Twelve of these, side by side, make the top of a welding table. They stand 203.2 mm apart with slots of 43.2 between them. Each is about 1,170 mm long, 16 mm thick within 0.1, and has fixture holes of 15.875 to 15.926 mm on a 50.8 grid that continues across the slots.

From the plate's centre, beams cross below at 127 and 381 mm each way. On each, two M8 countersunk screws (heads 17.92 mm) come 25.4 mm either side of the centreline. Locators of 11.98 mm rise 9.5 mm into the outer pair of holes on one side.

Owners must be able to use both faces, lift it by hand (25 kg) and find nothing proud of it. Expect 2.9 kN on one spot between the inner beams, with spatter and heat. We need 12,000 a year.

Pitch less slot gives a width of 160 mm, which holds three lines of holes; the fourth grid line falls in the middle of the slot. With 23 rows the length is 1,168.4 and the mass about 21.5 kg.

I make both faces identical. All eight mounting holes are 12 H7, so they suit the locators whichever way the plate is turned, and are countersunk to 20 mm on each side. The heads sit 1 mm down, and 8 mm of straight hole is left for the locator.

Across a row of holes 112 mm of width remains. The 2.9 kN spot on a 254 mm simple span gives about 38.5 N/mm² and 0.12 mm of sag.

C45 is cut from hot-rolled plate, stress relieved before milling so that it stays straight, then reamed and ground on both faces. Nitriding hardens the surface against scratches and spatter, and blackening with oil slows rust.

The part in CadQuery (millimetres):

```python
"""Top plate."""

import cadquery as cq

INCH = 25.4
GRID = 2 * INCH
HOLE_LINES, HOLE_ROWS = 3, 23
PLATE_W, PLATE_L, PLATE_T = 160, HOLE_ROWS * GRID, 16
PLATE_EDGE = 0.8
FIXTURE_D, FIXTURE_SINK = 15.9, 17.9
BEAMS, BEAM_PITCH = 4, 5 * GRID
MOUNT_D, MOUNT_SINK = 12, 20  # H7 for the bushing, countersunk on both faces for ISO 10642 M8

plate = cq.Workplane("XY").box(PLATE_W, PLATE_L, PLATE_T).faces("|Z").edges().chamfer(PLATE_EDGE)

for face in (">Z", "<Z"):  # both faces alike, so that it can be turned over
    plate = (
        plate.faces(face)
        .workplane(origin=(0, 0, 0))
        .rarray(GRID, GRID, HOLE_LINES, HOLE_ROWS)
        .cskHole(FIXTURE_D, FIXTURE_SINK, 90)
        .faces(face)
        .workplane(origin=(0, 0, 0))
        .rarray(GRID, BEAM_PITCH, 2, BEAMS)
        .cskHole(MOUNT_D, MOUNT_SINK, 90)
    )

result = plate
```
